A wheel with a motor inside turns on a fixed axle, and the axle must not turn in its aluminium bracket. Provide the piece that stops it, on the bracket's back face.

The axle is 25 mm thick there, with two flats 21 mm across that stand 5.5 mm out of the face. Beyond them an M20 nut, on a washer 37 mm across, clamps your piece against the bracket. It is drawn to 60 N m, with thread locker, against a collar on the axle, 30 mm across, which bears on the bracket's front through a bearing's inner ring and a spacer. The bracket has two M5 threads, 26 mm to either side of the axle's centre, on a line square to the flats. From that centre the face is free for 19 mm upward, 20 downward and 40 to each side, narrowing to 32 at the bottom.

Drive and brake torque reach 25 N m and reverse often. Road splash gets there. 200 a year.

The torque goes in through the flats and out through two screws, all in one plane, so a flat plate does it. It is cut by laser from S355, with the screw holes drilled, then zinc plated against splash.

At 6 mm it is 0.5 thicker than the flats stand out. The nut therefore clamps the plate and not the axle's shoulder.

The hole has 0.3 mm of play on the axle. An axle free to turn would meet the hole after 1.3 degrees, and only with two opposite corners. At 25 N m each corner presses with 1.9 kN, and the plate yields there at its 355 MPa until a strip about 1 mm wide carries the load, 0.02 mm deep. That stops the axle, but torque that reverses often would hammer the hole wider.

The nut prevents this. Its 60 N m clamp with about 15 kN, which at a friction of 0.15 holds 27 N m under the nut and 31 N m at the axle's collar, together well above 25. The nut must therefore stay tight; the plate is the stop if it slackens. At 25 N m the screws, 52 mm apart, take 480 N each.

The plate is 68 mm long and 37 high, which supports the whole washer and stays within the free face. Corners of 12 mm follow the bracket's narrowing foot.

CAD program (FreeCAD, mm):

```python
"""Torque plate."""

import FreeCAD as App
import Part
from FreeCAD import Vector

SIDES = {1: "left", -1: "right"}
Z = Vector(0, 0, 1)
CLEAR = {3: 3.4, 4: 4.5, 5: 5.5, 6: 6.6, 8: 8.4}
AXLE_D = 25
AXLE_FLATS = 21
TORQUE_T = 6
TORQUE_SCREW = 26


def holes(d, points, way, depth):
    return [Part.makeCylinder(d / 2, depth, Vector(*p), way) for p in points]


def flatted_hole(play, z, depth):
    """The hole for the motor axle's two flats."""
    width = AXLE_FLATS + play
    hole = Part.makeCylinder((AXLE_D + play) / 2, depth, Vector(0, 0, z))
    flats = Part.makeBox(width, 2 * AXLE_D, depth, Vector(-width / 2, -AXLE_D, z))
    return hole.common(flats)


length = 2 * TORQUE_SCREW + 16
torque = Part.makeBox(length, 37, TORQUE_T, Vector(-length / 2, -37 / 2, 0))
corners = [e for e in torque.Edges if abs(e.CenterOfMass.z - TORQUE_T / 2) < 1e-6]
torque = torque.makeFillet(12, corners)
torque = torque.cut(flatted_hole(0.3, 0, TORQUE_T))
torque = torque.cut(holes(CLEAR[5], [(s * TORQUE_SCREW, 0, 0) for s in SIDES], Z, TORQUE_T))

result = torque
Part.show(result)
```
